By turning a knob, the user of a marking machine raises and lowers its striking head over 20 mm; this part turns with the knob and does the lifting, 1,200 a year. Datum: the underside of the head's top plate, heights upward. The plate is 8 mm thick, with an 8.1 mm hole and, from below, a recess 12.5 mm across and 4.2 deep. The solenoid's cap, screwed on under the plate, closes the recess at height 0. In that recess, under the part, lies an O-ring of 1.5 mm cord, to be squeezed to 1.2 mm as a brake. A fixed M8 brass nut, 11.5 mm long, has its lower end between heights 18 and 38 as the head travels. The knob has a 6 mm bore, 15 deep, with a set screw, and its hub must sit at height 55.5. The head must stay where it is set under vibration. The lift takes up to 90 N.

The screw must be captive in the head and turn in a nut that stays put. A 12 mm collar, 3 mm thick, sits in the recess from height 1.2 to 4.2: the plate rests on its upper face, and the O-ring is squeezed to 1.2 mm beneath it.

Above the collar runs an 8 mm shank, threaded M8 from height 14 to 55.5. The nut uses 18 to 49.5, so both ends of travel are covered. Pitch 1.25 mm gives a lead angle of about 3 degrees, well under the friction angle, so at rest the head's weight cannot turn it. Vibration can undo that friction, which is why the O-ring brakes the collar. Under 90 N the core carries about 3 MPa; the size comes from handling and the nut.

A shoulder at 55.5 seats the knob, on a 5.96 mm pin 14 mm long. All of it is round on one axis, so I turn and thread it from free-cutting steel on a centre, then blacken it.

The model, in CadQuery:

```python
"""Height screw."""

import cadquery as cq

HOLDER_Z = 183
Z_THREAD, COLLAR, COLLAR_T, KNOB_PIN, KNOB_PIN_L = 8, 12, 3, 6, 14
COLLAR_Z = 1.2
COLLAR_TOP = COLLAR_Z + COLLAR_T
KNOB_Z = 238.5


def turned(*outline):
    """Revolves an outline of radii and heights about z."""
    return cq.Workplane("XZ").polyline(outline).close().revolve(360, (0, 0), (0, 1))


SCREW_SHOULDER = KNOB_Z - HOLDER_Z

r, pin, top = Z_THREAD / 2, KNOB_PIN / 2 - 0.02, SCREW_SHOULDER + KNOB_PIN_L
screw = turned(
    (0, COLLAR_Z),
    (COLLAR / 2, COLLAR_Z),
    (COLLAR / 2, COLLAR_TOP),
    (r, COLLAR_TOP),
    (r, SCREW_SHOULDER - 0.5),
    (r - 0.5, SCREW_SHOULDER),
    (pin, SCREW_SHOULDER),
    (pin, top - 0.5),
    (pin - 0.5, top),
    (0, top),
)

result = screw
```
